A robot shows guests where it is heading by a line of light round its front. Your part carries that light from a flexible LED strip, 8 mm high and 2 mm thick, to the outside.

It is bonded under a flat ceiling. Seen from above, with x forward from the robot's middle, a line about 1 to 3 mm inside the ceiling's edge runs from (205, −223) by (251, −172) and (256, 0) to (251, 172) and (205, 223). The corners at y ±172 are rounded with 120 mm, the middle one with 3,000 mm. The light should come out close behind that edge; the strip lies along the part's rear side. A laser scanner looks out 19 mm below the ceiling, so keep at least 5 mm off its beam. Indoors, wiped with damp cloths. We build 2,000 robots a year with one each.

The part is a clear path from a curved LED strip to a curved front edge, so one bar that follows the curve is enough. Acrylic passes light well and bonds to the shell.

It is cut by laser from 10 mm sheet. The curve lies in one plane, so the cut gives the whole shape with no bending and no mould, and the laser leaves smooth edges where light enters and leaves.

The bar is 10 mm high. That covers the 8 mm strip with 1 mm to spare above and below, and ends 9 mm above the scanner's beam. From front to rear it is also 10 mm, the same all along, so the strip can follow its rear edge without kinks. The front edge stays 0.5 mm behind the given line, and so less than 4 mm behind the ceiling's edge, where the shell protects it from knocks. There are no holes: the flat top is the bonding face.

The model, in build123d:

```python
"""Light guide."""

import math
from functools import cache
from build123d import *

LIGHT_PATH, LIGHT_T = [(205, -223), (251, -172, 120), (256, 0, 3000), (251, 172, 120), (205, 223)], 10
Z = Vector(0, 0, 1)


def rounded_path(corners, inset=0.0, closed=True):
    """Lines and arcs through corners (u, v, radius), moved to their left by inset."""
    spots, turns = [Vector(*c[:2]) for c in corners], []
    for k, spot in enumerate(spots):
        a, b = (spot - spots[k - 1]).normalized(), (spots[(k + 1) % len(spots)] - spot).normalized()
        if not closed and k in (0, len(spots) - 1):
            a = b = b if k == 0 else a
        turn = math.atan2(a.cross(b).Z, a.dot(b))
        left = Z.cross(a + b).normalized()
        spot = spot + left * (inset / math.cos(turn / 2))
        if len(corners[k]) < 3 or abs(turn) < 1e-9:
            turns.append([spot])
            continue
        r = max(corners[k][2] - math.copysign(1, turn) * inset, 0.5)
        run = r * abs(math.tan(turn / 2))
        turns.append([spot - a * run, spot + left * math.copysign(r / math.cos(turn / 2) - r, turn), spot + b * run])
    edges = []
    for k, points in enumerate(turns):
        if len(points) == 3:
            edges.append(Edge.make_three_point_arc(*points))
        if closed or k + 1 < len(turns):
            edges.append(Edge.make_line(points[-1], turns[(k + 1) % len(turns)][0]))
    return edges


def band(plane, corners, near, far):
    """Sketch: the strip between two distances to the left of an open path."""
    a, b = rounded_path(corners, near, False), rounded_path(corners, far, False)
    return plane * Face(Wire([*a, Edge.make_line(a[-1] @ 1, b[-1] @ 1), *b, Edge.make_line(b[0] @ 0, a[0] @ 0)]))


def prism(sketch, way, length, mode=Mode.ADD):
    extrude(sketch, length, dir=way, mode=mode)


@cache
def make_light_guide():
    with BuildPart() as guide:
        prism(band(Plane.XY, LIGHT_PATH, 0.5, 0.5 + LIGHT_T), -Z, LIGHT_T)
    return guide.part


result = make_light_guide()
```
